- Separates the two windings of a transformer: the 51 V battery side, which people may touch, and the live side at about 410 V.
- Datum: the winding axis, z = 0 at the lower cheek's inner face. The upper cheek is at z = 40.6.
- Inner winding: 33 mm outside diameter, from z = 1.3 to 39.3. Its connecting strips leave outward underneath and need the space up to z = 1.3.
- Outer winding: live foil 24 mm wide, centred between the cheeks, wound directly on the barrier. With its cover it needs 3.5 mm of radius inside a core window of 44.7 mm diameter.
- At least 6 mm of surface from the live foil to either end of the barrier.
- No single fault in the material may join the two sides.
- 3,000 a year.

One thick layer could fail at a single pinhole. Ten turns of thin polyester film cannot, because a hole in one turn is covered by the next. At 0.05 mm a turn they build 0.5 mm, from 33 to 34 mm in diameter. The outer winding and its cover then reach 41 mm, inside the 44.7 mm window.

The film is wound straight onto the finished inner winding, so it fits without a clearance and needs no tool.

Its length is 37 mm. The 24 mm live foil in the middle then keeps 6.5 mm to each end, more than the 6 mm asked. The barrier also stops 1.8 mm short of each cheek, so the connecting strips, which need 1.3 mm, pass out beneath it without cutting into its edge.

The model, in build123d:

```python
"""Winding barrier. Ten turns of polyester film, 0.05.

Drawn from its own lower edge: z = 0 here lies 1.8 above the lower cheek's inner face.
"""

from build123d import *

FILM = 0.5
BOBBIN_TUBE = 25
PRIMARY_L = 38
PRIMARY_BUILD = 4
BARRIER_L = PRIMARY_L - 2 * FILM
SECONDARY_BORE = BOBBIN_TUBE + 2 * (PRIMARY_BUILD + FILM)


def turned(*profile):
    """A round piece from its half section (radius, z)."""
    with BuildPart() as part:
        with BuildSketch(Plane.XZ):
            Polygon(*profile, align=None)
        revolve(axis=Axis.Z)
    return part.part


bore = SECONDARY_BORE - 2 * FILM
d = SECONDARY_BORE
length = BARRIER_L

result = turned((bore / 2, 0), (d / 2, 0), (d / 2, length), (bore / 2, length))
```
